- Job: houses a spring and a friction pad that press on a sliding pin, so that a hand-lifted arm stays at any height.
- Datum: the side face of the aluminium body in which the pin slides. The pin's near surface is 11 mm inside it, and the pin's hole begins 10.5 mm inside.
- Pad: 6 mm in diameter, 4 mm long, running on the pin.
- Spring: 5.8 mm outside. It must be held at 10 mm length, where it gives 45 N, without any adjustment by feel.
- Room: another part stands 19 mm outside the face. The piece must come out by hand, with everything else in place, to change the pad.
- Indoors, handled with painty fingers.
- One a year.

Pad and spring need 14 mm in line, more than the 11 mm of body in front of the pin. So the screw is hollow and its bore runs on into the head.

It is turned from brass C360, which cuts cleanly and runs well in an aluminium thread. The M10 shank is 10 mm long with its undercut, and ends 0.5 mm short of the pin's hole. The bore is 6.1 mm wide and 13 mm deep. When the head seats on the body, the bore's floor is 14 mm from the pin, which leaves the spring its 10 mm. The force is therefore set by sizes.

The thinnest wall, at the undercut below the head, is 0.9 mm; 45 N puts about 2 MPa on it. The head is 13 mm across and 6 mm high for the fingers. A smooth rim would slip in painty ones, so the 5 mm between the rim's chamfers have a straight knurl of 0.8 mm pitch, 13 mm across its crests. Its 51 grooves are 0.35 mm deep and run out in the chamfers, so the face that seats on the body stays whole. At 16 mm overall, the screw comes out within the 19 mm of room.

The part in CadQuery (millimetres):

```python
"""Brake screw. Houses the spring and pad that keep the arm at any height."""

import math

import cadquery as cq

PITCH = {3: 0.5, 4: 0.7, 5: 0.8, 6: 1, 8: 1.25, 10: 1.5}
LEAD_IN = 0.5
BRAKE_M, BRAKE_L, BRAKE_HEAD_D, BRAKE_HEAD_H, BRAKE_BORE, BRAKE_BORE_L = 10, 10, 13, 6, 6.1, 13
KNURL_GROOVES, KNURL_CUT = 51, 0.5  # pitch 0.8 on the head; a square of this side, set on its corner, cuts each groove


def turned(profile):
    """Revolves (radius, z) about Z."""
    return cq.Workplane("XZ").polyline(profile).close().revolve(360, (0, 0, 0), (0, 1, 0))


def stud(m, length):
    """Outline of a thread that hangs from a shoulder at z = 0, from its tip."""
    pitch = PITCH[m]
    neck = m / 2 - 0.7 * pitch
    return [(neck, -length), (m / 2, -length + 0.7 * pitch), (m / 2, -2 * pitch), (neck, -2 * pitch), (neck, 0)]


def knob(d, h):
    return [(d / 2 - LEAD_IN, 0), (d / 2, LEAD_IN), (d / 2, h - LEAD_IN), (d / 2 - LEAD_IN, h)]


def knurl(d, h):
    """A straight knurl on a knob's rim; it runs out in the chamfers."""
    return (
        cq.Workplane("XY")
        .polarArray(d / 2, 180 / KNURL_GROOVES, 360, KNURL_GROOVES)
        .polygon(4, KNURL_CUT * math.sqrt(2))
        .extrude(h)
    )


screw = turned([(0, -BRAKE_L), *stud(BRAKE_M, BRAKE_L), *knob(BRAKE_HEAD_D, BRAKE_HEAD_H), (0, BRAKE_HEAD_H)])
screw = screw.cut(knurl(BRAKE_HEAD_D, BRAKE_HEAD_H))  # for painty fingers
bore = cq.Workplane("XY", origin=(0, 0, -BRAKE_L)).circle(BRAKE_BORE / 2).extrude(BRAKE_BORE_L)

result = screw.cut(bore)
```
